Needed, 200 a year: the front cross-piece of a walking robot's ankle frame, which takes the foot's roll drive. The datum is the drive's axis at its flange face. The flange has a 12 mm pilot 2 mm high, six M3 threads on a 22 mm circle with one at the top, and two 3 mm dowels level with the axis on that circle. Round the flange lies a loose ring, 30 mm inside and 34 mm outside, which stands 0.02 mm proud of its face. The cross-piece has to press this ring home, as it clamps the drive's bearing. Two side plates stand with their inner faces at ±25 mm and bring M3 screws 3.5 mm behind the flange face, 21 mm above and 7 mm below the axis. Another joint sweeps a 36 mm radius about a cross axis 50 mm behind the flange face and 12 mm above the datum. The foot rolls ±25° beneath, its plate 27 mm under the axis. The drive gives 28 N m at its peak.

Behind the flange there are 50 − 36 = 14 mm before the other joint's path. I use 12 of them for a solid block of 7075, milled all over, 50 mm wide to fill the gap between the side plates.

A 29 mm recess, 9 mm deep, takes the six screw heads well inside the block and leaves a 3 mm floor to clamp. The pilot bore and the sliding dowel holes pass through that floor. Outside the recess the flat face presses on the bearing's ring. Only at the very bottom does the ring reach past the block, by 1 mm of its 2 mm width.

The block reaches 16 mm below the axis, which keeps 1.5 mm under the recess. At 25° of roll its lower corner comes down to 25.1 mm, still above the foot's plate at 27.

The peak torque reaches the side plates as 28 / 0.05 = 560 N up on one side and down on the other. Two M3 threads, 7 mm deep, share it at each end.

The model, in CadQuery:

```python
"""Ankle toe block."""

import cadquery as cq

ANKLE_DROP = 12
PITCH = {2: 0.4, 2.5: 0.45, 3: 0.5, 4: 0.7}
CLEAR = {2: 2.2, 2.5: 2.7, 3: 3.4, 4: 4.5}
GRIP = 3
THREAD = 6
LEAD_IN = 0.3
DOWEL_SLIP = 3.02
GAP = 1
MOTOR_L = 17.5
COVER_L = 10

# Leg module
GEAR_L = 20.5
PILOT = 12
BOLT_CIRCLE = 22
BOLT_COUNT = 6
DOWEL_ANGLE = 0
BACK = -GAP - GEAR_L - MOTOR_L - COVER_L
MID = (GAP - BACK) / 2  # half the room between the side plates

ANKLE_TOP, ANKLE_BOTTOM, TOE_BLOCK, HEEL_BLOCK = 16, -26, 12, 7
ANKLE_SCREWS = [ANKLE_TOP - 7, ANKLE_BOTTOM + 7]


def tapped(side, points, d=3, depth=THREAD):
    """Blind threads in the side face at x = side * MID, with the tap drill going on beyond them."""
    face = cq.Workplane("YZ", origin=(side * MID, 0, 0)).pushPoints(points)
    thread = face.circle(d / 2).extrude(-side * depth)
    drill = face.circle((d - PITCH[d]) / 2).extrude(-side * (depth + 1))
    return thread.union(drill)


def ankle_block(thick):
    """Spans the two side plates; z runs along the roll axis, y is up."""
    part = (
        cq.Workplane("XY")
        .box(2 * MID, ANKLE_TOP - ANKLE_BOTTOM, thick, centered=(True, False, False))
        .translate((0, ANKLE_BOTTOM + ANKLE_DROP - 2, 0))
    )
    points = [(z + ANKLE_DROP, HEEL_BLOCK / 2) for z in ANKLE_SCREWS]
    for side in (1, -1):
        part = part.cut(tapped(side, points, depth=7))
    return part


def flange_holes(part, thick):
    """Pilot, dowel and screw holes for a module's flange, which lies against z = 0."""
    top = (0, 0, thick)
    return (
        part
        .faces(">Z").workplane(origin=top)
        .cboreHole(PILOT, BOLT_CIRCLE + 7, thick - GRIP)
        .faces("<Z").edges("%CIRCLE").chamfer(LEAD_IN)
        .faces(">Z").workplane(origin=top)
        .polarArray(BOLT_CIRCLE / 2, 90, 360, BOLT_COUNT)
        .hole(CLEAR[3])
        .faces(">Z").workplane(origin=top)
        .polarArray(BOLT_CIRCLE / 2, DOWEL_ANGLE, 360, 2)
        .hole(DOWEL_SLIP)
    )


result = flange_holes(ankle_block(TOE_BLOCK), TOE_BLOCK)
```
